This shell carries the works of a splash-proof model servo (100,000 a year, -10 to 45 °C); from the output axis and base, x toward the motor, its outer walls run from z 3.55 to 24.1, outline 40.5 × 20 mm from x = -10.5, between two covers (upper wall 1.1 mm) sealed by 0.7 mm cords, with 2 mm screws at x = -8 and 27.5, y = ±7.4.
At x = 20.2 it holds a 16 × 20 motor, face at z 22.3 (5 mm pilot, two M1.6 on 12 mm), whose 3.84 mm pinion ends at z 25.1, and above it a 1.5 mm pin, z 25.9 to 35.9, whose gear rests at z 28.6; a like pin at x = 11.1, z 21.9 to 35.9, takes 84 N and carries a 15.6 × 1 mm wheel resting at z 23.7.
On the output axis sit a 5 × 8 × 2.5 bearing at z 26.6 and an 11 × 5.4 potentiometer at z 16.8, its 3 mm shaft upward and screw at x = 8; a 17 mm wide board has its top at z 7.4.

The gears are reached from above and the motor and electronics from below, so I put a 1.2 mm deck near the top of an open-bottomed shell. Glass-filled nylon, injection moulded, is stiff enough to hold the pins and forms every seat in one shot; the deep rooms have 0.5° draft.

The upper pin must stand directly over the motor pinion. A bridge, open toward the wheel, covers the pinion and grips the pin over about 2.5 mm. A gusset thickens the wall beside the other pin's hole. Both holes are 0.015 mm under the pin size, for a press fit.

A hollow boss carries the bearing's inner ring on light crush ribs and lets the potentiometer shaft through. A partition separates motor and board, and ledges stop the board from above.

Each end has a rebate 0.55 mm high that squeezes the 0.7 mm cord. Six pads on the upper lip are 0.02 mm tight in the cover and centre it. The long screw holes widen from mid-height toward both ends, so they can be cored from both.

The part in FreeCAD (millimetres):

```python
"""Middle case."""

import math
import FreeCAD as App
import Part
from FreeCAD import Vector

LENGTH, WIDTH, CORNER_R = 40.5, 20, 1.2
CABLE_END = -10.5
MIDDLE = CABLE_END + LENGTH / 2
WALL, DRAFT, INNER_R, ROOT_R = 1.3, 0.5, 0.6, 0.3
LOWER_SEAT, UPPER_SEAT = 3.55, 24.1  # where the three shells meet
SEAM = 0.55
SEAM_DEPTH = 0.85
LIP_H, DECK_LIP_H, LIP_T, LIP_PLAY, LIP_CORNER_R, LEAD_IN = 1, 0.7, 0.8, 0.1, 0.35, 0.3  # locating lips
REGISTER_L, REGISTER_H, REGISTER_BITE, REGISTERS_X = 2.5, 1.5, 0.02, (-3, 22)  # six pads centre the gear cover without play
SCREW_X, SCREW_Y = 17.75, 7.4  # from the middle of the case
SCREWS = [(MIDDLE + i * SCREW_X, j * SCREW_Y) for i in (-1, 1) for j in (-1, 1)]
POST_R = 2
CLEAR_D = 2.2
PILOT_D = 1.7
TIP_ROOM = 0.6  # above a screw's tip
COVER_WALL = 1.1
STAGES = [
    (0.3, 10, 51, 0.4, (0, 0.08)),
    (0.35, 10, 42, 0.4, (0, 0.06)),
    (0.4, 10, 35, 0.3, (0.02, 0.025)),
    (0.5, 11, 33, 0.35, (0.045, 0)),
]
CENTRE_X, PIN_PITCH = 11.1, 9.1
MOTOR_X = CENTRE_X + PIN_PITCH
CENTRES = [PIN_PITCH, PIN_PITCH, PIN_PITCH, CENTRE_X]
PIN_D, CENTRE_PIN_L, END_PIN_L, PIN_TOP, PIN_LEAD_IN = 1.5, 14, 10, 35.9, 0.15
PIN_GRIP = 0.015
SLIP = 0.02
CLEAR = 0.05
END_PLAY = 0.2
RIB_R = 0.4
RIB_COUNT = 6
LIGHT_BITE, LIGHT_RIB_H = 0.02, 1.4  # ribs of the inner rings, which go on through the balls with some 30 N
DECK_TOP, DECK_T = 23.5, 1.2
DECK_UNDER = DECK_TOP - DECK_T
GEAR_1_Z = 23.7
OUTPUT_Z = 26.6
THRUST_D, WELL_D, WELL_DEPTH = 3.4, 8, 0.2
TOWER_D, TOWER_TOP, TOWER_ROOF, TOWER_DRAFT = 6.2, 28.6, 26, 3  # bridge over the motor pinion
LOWER_BEARING = (5, 8, 2.5)
RACE = 0.45  # face of each bearing ring
MOTOR_EDGE = 1
MOTOR_PILOT_D = 5
MOTOR_PILOT_H = 1
MOTOR_SCREW_PCD = 12
MOTOR_SCREW_D = 1.6
PINION_ROOM_D = 4.2
PINION_ROOF = 25.35
PARTITION_X, PARTITION_T, MOTOR_BORE_R = 15, 1, 8.3
POT_D = 11
POT_Z = 16.8
POT_EAR_X, POT_EAR_T, POT_SCREW_L, POT_BORE_D = 8, 1, 5, 3.3
POT_POCKET_H = 4.2
BOARD_Z = 6.2
BOARD_T = 1.2
LEDGES_X, LEDGE = (-3, 7), 1.1


def tan(degrees):
    return math.tan(math.radians(degrees))


def toothing(stage, wheel):
    """Module, teeth, profile shift and thinning. The wheel's shift suits the centre distance."""
    module, pinion_teeth, wheel_teeth, shift, backlash = STAGES[stage]
    if wheel:
        return module, wheel_teeth, CENTRES[stage] / module - (pinion_teeth + wheel_teeth) / 2 - shift, backlash[1]
    return module, pinion_teeth, shift, backlash[0]


def tip_radius(stage, wheel):
    module, count, shift, _ = toothing(stage, wheel)
    return module * (count / 2 + 1 + shift)


def top_edges(shape):
    top = max(v.Z for v in shape.Vertexes)
    return [e for e in shape.Edges if all(v.Z > top - 1e-5 for v in e.Vertexes)]


def prism(arcs, z, height, angle=0):
    """A prism whose sides lean in by the angle as they rise.

    Its outline runs anticlockwise along arcs (x, y, radius) and their common tangents.
    The radius of a hollow arc is negative.
    """
    lean = height * tan(angle)
    following = arcs[1:] + arcs[:1]

    # Outward normals where each arc passes into the next
    normals = []
    for (x1, y1, r1), (x2, y2, r2) in zip(arcs, following):
        dx, dy, dr = x2 - x1, y2 - y1, r1 - r2
        run = math.sqrt(max(round(dx * dx + dy * dy - dr * dr, 10), 0))
        normals.append(Vector(dr * dx + run * dy, dr * dy - run * dx, 0).normalize())

    def side(centre, normal, radius):
        return Part.makeLine(centre + normal * radius, centre + normal * (radius - lean) + Vector(0, 0, height))

    faces = []
    for i, ((x1, y1, r1), (x2, y2, r2)) in enumerate(zip(arcs, following)):
        centre = Vector(x1, y1, z)
        before, after = normals[i - 1], normals[i]
        turn = math.degrees(before.getAngle(after))
        faces.append(side(centre, before, r1).revolve(centre, Vector(0, 0, math.copysign(1, r1)), turn))
        straight = Vector(x2, y2, z) + after * r2 - (centre + after * r1)
        if straight.Length > 1e-5:
            faces.append(side(centre, after, r1).extrude(straight))

    ends = []
    for end_z in (z, z + height):
        edges = [e for face in faces for e in face.Edges if all(abs(v.Z - end_z) < 1e-5 for v in e.Vertexes)]
        ends.append(Part.Face(Part.Wire(edges)))
    return Part.makeSolid(Part.makeShell(faces + ends))


def plan(inset=0, least_r=0.4):
    """The case's outline, drawn in by inset."""
    r = max(CORNER_R - inset, least_r)
    x, y = LENGTH / 2 - inset - r, WIDTH / 2 - inset - r
    return [(MIDDLE + i * x, j * y, r) for i, j in ((1, -1), (1, 1), (-1, 1), (-1, -1))]


def room(inset, post_r, corner_r=INNER_R):
    """The inside of a shell: its outline drawn in, less the four screw posts."""
    post = [
        (LENGTH / 2 - inset - corner_r, SCREW_Y - post_r - corner_r, corner_r),
        (SCREW_X, SCREW_Y, -post_r),
        (SCREW_X - post_r - corner_r, WIDTH / 2 - inset - corner_r, corner_r),
    ]
    quarters = ((1, 1), (-1, 1), (-1, -1), (1, -1))
    return [(MIDDLE + i * x, j * y, r) for i, j in quarters for x, y, r in post[::i * j]]


def drafted(outline, z, height, angle=DRAFT):
    """A core's prism: its sides lean in by the angle as they rise, and its narrow end is rounded."""
    core = prism(outline, z, height, angle)
    return core.makeFillet(ROOT_R, top_edges(core))


def hanging(x, y, length, width, z):
    """A block under the deck that widens by the draft as it rises."""
    sections = []
    for level, grow in ((z, 0), (DECK_UNDER, (DECK_UNDER - z) * tan(DRAFT))):
        a, b = length / 2 + grow, width / 2 + grow
        points = [Vector(x + i * a, y + j * b, level) for i, j in ((-1, -1), (1, -1), (1, 1), (-1, 1))]
        sections.append(Part.makePolygon(points + points[:1]))
    return Part.makeLoft(sections, True, True)


def ring_ribs(z, height, seat_d, bite):
    """Crush ribs for a bearing's ring: on a shaft if bite is positive, in a bore if it is negative."""
    radius = seat_d / 2 + bite - math.copysign(RIB_R, bite)
    angles = [2 * math.pi * i / RIB_COUNT for i in range(RIB_COUNT)]
    return [Part.makeCylinder(RIB_R, height, Vector(radius * math.cos(a), radius * math.sin(a), z)) for a in angles]


def pinion_room():
    """The hollow under the bridge, open toward gear 1 and through the deck, with the seat of the motor's pilot."""
    base = Vector(MOTOR_X, 0, DECK_UNDER)
    height = TOWER_ROOF - DECK_UNDER
    hollow = Part.makeCone(TOWER_D / 2, TOWER_D / 2 - height * tan(TOWER_DRAFT), height, base)
    side = CENTRE_X + tip_radius(0, True) + END_PLAY
    points = [
        Vector(MOTOR_X - TOWER_D, -TOWER_D, DECK_UNDER),
        Vector(side + height * tan(DRAFT), -TOWER_D, DECK_UNDER),
        Vector(side, -TOWER_D, TOWER_ROOF),
        Vector(MOTOR_X - TOWER_D, -TOWER_D, TOWER_ROOF),
    ]
    hollow = hollow.common(Part.Face(Part.makePolygon(points + points[:1])).extrude(Vector(0, 2 * TOWER_D, 0)))
    height = PINION_ROOF - DECK_UNDER
    return hollow.multiFuse([
        Part.makeCone(PINION_ROOM_D / 2, PINION_ROOM_D / 2 - height * tan(DRAFT), height, base),
        Part.makeCylinder((MOTOR_PILOT_D + SLIP) / 2, MOTOR_PILOT_H + CLEAR, base),
    ]).removeSplitter()


def lower_rooms():
    """Outlines of the electronics' room and the motor's, at the middle case's mouth."""
    inside = room(WALL, POST_R)
    corner_y = WIDTH / 2 - WALL - INNER_R

    radius = MOTOR_BORE_R + PARTITION_T
    x = PARTITION_X - INNER_R
    y = math.sqrt((radius + INNER_R) ** 2 - (MOTOR_X - x) ** 2)
    electronics = inside[3:9] + [
        (x, -corner_y, INNER_R),
        (x, -y, INNER_R),
        (MOTOR_X, 0, -radius),
        (x, y, INNER_R),
        (x, corner_y, INNER_R),
    ]

    side = PARTITION_X + PARTITION_T
    x = side - INNER_R
    y = math.sqrt((MOTOR_BORE_R + INNER_R) ** 2 - (MOTOR_X - x) ** 2)
    motor = inside[9:] + inside[:3] + [
        (side + INNER_R, corner_y, INNER_R),
        (x, y, -INNER_R),
        (MOTOR_X, 0, MOTOR_BORE_R),
        (x, -y, -INNER_R),
        (side + INNER_R, -corner_y, INNER_R),
    ]
    return electronics, motor


lip_inset = COVER_WALL + LIP_PLAY
case = prism(plan(), LOWER_SEAT + SEAM, UPPER_SEAT - LOWER_SEAT - 2 * SEAM, DRAFT)
case = case.multiFuse([prism(plan(SEAM_DEPTH), z, SEAM) for z in (LOWER_SEAT, UPPER_SEAT - SEAM)])

# Lip round the gear deck, with the pads that centre the cover
lip = prism(room(lip_inset, POST_R + LIP_PLAY), UPPER_SEAT, DECK_LIP_H)
lip = lip.makeChamfer(LEAD_IN, top_edges(lip))
pad_inset = COVER_WALL - REGISTER_BITE
pad_sizes = [(x, REGISTER_L, WIDTH - 2 * pad_inset) for x in REGISTERS_X]
pad_sizes.append((MIDDLE, LENGTH - 2 * pad_inset, REGISTER_L))
pads = []
for x, length, width in pad_sizes:
    pad = Part.makeBox(length, width, REGISTER_H, Vector(x - length / 2, -width / 2, UPPER_SEAT))
    pads.append(pad.makeChamfer(LEAD_IN, top_edges(pad)))
case = case.multiFuse([lip] + pads).removeSplitter()
case = case.cut(prism(room(lip_inset + LIP_T, POST_R + LIP_PLAY + LIP_T, LIP_CORNER_R), DECK_TOP, 2 * REGISTER_H))

# Rooms for the electronics and the motor, with a partition between them
for outline in lower_rooms():
    case = case.cut(drafted(outline, LOWER_SEAT, DECK_UNDER - LOWER_SEAT))

# Gusset under the deck, on the motor's side, that thickens the wall beside the centre pin's hole
corner, side = MOTOR_X - MOTOR_BORE_R, MOTOR_EDGE + LIP_PLAY
points = [Vector(corner, 0, DECK_UNDER), Vector(corner, 0, DECK_UNDER - side), Vector(corner + side, 0, DECK_UNDER)]
gusset = Part.Face(Part.makePolygon(points + points[:1])).revolve(Vector(MOTOR_X, 0, 0), Vector(0, 0, 1), 60)
gusset.rotate(Vector(MOTOR_X, 0, 0), Vector(0, 0, 1), -30)
case = case.fuse(gusset).removeSplitter()

# Ledges for the board
ledge_y = WIDTH / 2 - WALL - LEDGE / 4
ledges = [hanging(x, j * ledge_y, LIP_T, LEDGE * 1.5, BOARD_Z + BOARD_T) for x in LEDGES_X for j in (-1, 1)]
case = case.multiFuse(ledges).removeSplitter()

# Pocket and screw boss of the potentiometer
base = Vector(0, 0, DECK_UNDER - POT_POCKET_H)
pocket = Part.makeCylinder(POT_D / 2 + LIP_PLAY + PARTITION_T, POT_POCKET_H, base)
pocket = pocket.cut(Part.makeCylinder(POT_D / 2 + LIP_PLAY, POT_POCKET_H, base))
boss_z = POT_Z + POT_EAR_T
height = DECK_UNDER - boss_z
boss = Part.makeCone(POST_R, POST_R + height * tan(DRAFT), height, Vector(POT_EAR_X, 0, boss_z))
length = corner - POT_EAR_X - PARTITION_T / 2
boss = boss.fuse(hanging(POT_EAR_X + length / 2, 0, length, PARTITION_T, boss_z))
case = case.fuse(pocket).fuse(boss).removeSplitter()
case = case.cut(Part.makeCylinder(PILOT_D / 2, POT_SCREW_L + TIP_ROOM, Vector(POT_EAR_X, 0, POT_Z)))

# Boss for the lower bearing, with its ribs
bore, _, width = LOWER_BEARING
wall_l = WIDTH - 2 * lip_inset - LIP_T
end_l = -CABLE_END - lip_inset - LIP_T / 2
shaft = Part.makeCylinder(bore / 2 - SLIP, width, Vector(0, 0, OUTPUT_Z))
shaft = shaft.makeChamfer(LEAD_IN, [e for e in top_edges(shaft) if isinstance(e.Curve, Part.Circle)])
case = case.multiFuse([
    Part.makeBox(PARTITION_T, wall_l, LIP_H, Vector(-PARTITION_T / 2, -wall_l / 2, DECK_TOP)),
    Part.makeBox(end_l, PARTITION_T, LIP_H, Vector(-end_l, -PARTITION_T / 2, DECK_TOP)),
    Part.makeCone(bore / 2 + RACE + 0.05, bore / 2 + RACE - 0.05, OUTPUT_Z - DECK_TOP, Vector(0, 0, DECK_TOP)),
    shaft,
]).removeSplitter()
case = case.multiFuse(ring_ribs(OUTPUT_Z, LIGHT_RIB_H, bore, LIGHT_BITE)).removeSplitter()
base = Vector(0, 0, DECK_UNDER)
height = OUTPUT_Z + width - DECK_UNDER
case = case.cut(Part.makeCone(POT_BORE_D / 2 + height * tan(DRAFT), POT_BORE_D / 2, height, base))
case = case.cut(Part.makeCone(POT_BORE_D / 2 + LEAD_IN, POT_BORE_D / 2, LEAD_IN, base))

# Thrust pad of gear 1 in a grease well, bridge over the motor pinion, and the holes for both pins
base = Vector(CENTRE_X, 0, DECK_TOP - WELL_DEPTH)
case = case.cut(Part.makeCylinder(WELL_D / 2, WELL_DEPTH, base))
case = case.fuse(Part.makeCylinder(THRUST_D / 2, GEAR_1_Z - DECK_TOP + WELL_DEPTH, base))
height = TOWER_TOP - DECK_UNDER
tower = Part.makeCone(TOWER_D / 2, TOWER_D / 2 - height * tan(TOWER_DRAFT), height, Vector(MOTOR_X, 0, DECK_UNDER))
case = case.fuse(tower).removeSplitter()
case = case.cut(pinion_room())
pin_r = (PIN_D - PIN_GRIP) / 2
sink_r = PIN_D / 2 + PIN_LEAD_IN
for x, top, length in ((CENTRE_X, GEAR_1_Z, CENTRE_PIN_L), (MOTOR_X, TOWER_TOP, END_PIN_L)):
    depth = top - PIN_TOP + length
    case = case.cut(Part.makeCylinder(pin_r, depth, Vector(x, 0, top - depth)))
    case = case.cut(Part.makeCone(pin_r, sink_r, sink_r - pin_r, Vector(x, 0, top - sink_r + pin_r)))

# Holes for the motor's screws and the case screws; the long ones are cored from both ends
for j in (-1, 1):
    case = case.cut(Part.makeCylinder(MOTOR_SCREW_D / 2 + 0.1, DECK_T, Vector(MOTOR_X, j * MOTOR_SCREW_PCD / 2, DECK_UNDER)))
half = (UPPER_SEAT - LOWER_SEAT) / 2
for x, y in SCREWS:
    case = case.cut(Part.makeCone(CLEAR_D / 2, CLEAR_D / 2 + half * tan(DRAFT), half, Vector(x, y, LOWER_SEAT + half)))
    case = case.cut(Part.makeCone(CLEAR_D / 2 + half * tan(DRAFT), CLEAR_D / 2, half, Vector(x, y, LOWER_SEAT)))

result = case.removeSplitter()
Part.show(result)
```
